- Stiffens the load-bearing deck panel of a factory cart from below.
- The panel is 2 mm steel and lies over an opening 456 mm across the cart and 394 mm along it. Its underside is the datum.
- Two ribs share the work, centred 95 mm to either side of the panel's middle and running across the cart.
- The panel carries 3,600 N, spread evenly: 1,800 N per rib.
- Below each rib, a battery strap lies 30.5 mm under the datum. A fuse, its top 9.5 mm under the datum, reaches to 52.5 mm from the panel's middle.
- The panel with its ribs must drop into the opening and lift out again.
- Indoor use; 240 a year.

The panel alone could yield, so the rib needs depth, and the strap leaves 30.5 mm. I fold a hat section 22 mm deep from 1.5 mm DC01, laser cut. That leaves 8.5 mm over the strap. The hat is 70 mm wide, so its side stands 60 mm from the panel's middle and clears the fuse by 7.5 mm; only the thin flange passes above it.

Two 14 mm flanges lie against the panel for spot welding, which leaves the top face free of screw heads. The rib is 452 mm long, 2 mm short of the opening at each end, so it drops in freely.

With 1,800 N spread over 456 mm, the moment is 1,800 x 456 / 8 = 103 N m. The hat's section modulus is about 1,100 mm³, which gives roughly 95 MPa before the panel helps. Mild steel bears that. Rib and panel are powder coated together after welding.

CAD program (CadQuery, mm):

```python
"""Deck rib."""

import cadquery as cq

OPENING_WIDTH = 456
RIB = (70, 22)
RIB_FLANGE = 14
RIB_T = 1.5
RIB_PLAY = 2

(width, depth), t = RIB, RIB_T
half = [
    (width / 2, -depth),
    (width / 2, -t),
    (width / 2 + RIB_FLANGE, -t),
    (width / 2 + RIB_FLANGE, 0),
    (width / 2 - t, 0),
    (width / 2 - t, t - depth),
]
rib = (
    cq.Workplane("XZ")
    .polyline(half + [(-x, z) for x, z in half[::-1]])
    .close()
    .extrude(OPENING_WIDTH / 2 - RIB_PLAY, both=True)
)

# Inside of the folds
rib = (
    rib.edges("|Y")
    .filter(lambda e: abs(e.Center().x) < width / 2 + 1 and t / 2 - depth < e.Center().z < -t / 2)
    .fillet(t)
)

# Outside of the folds
rib = (
    rib.edges("|Y and (>Z or <Z)")
    .filter(lambda e: abs(e.Center().x) < width / 2 + 1)
    .fillet(2 * t)
)

result = rib
```
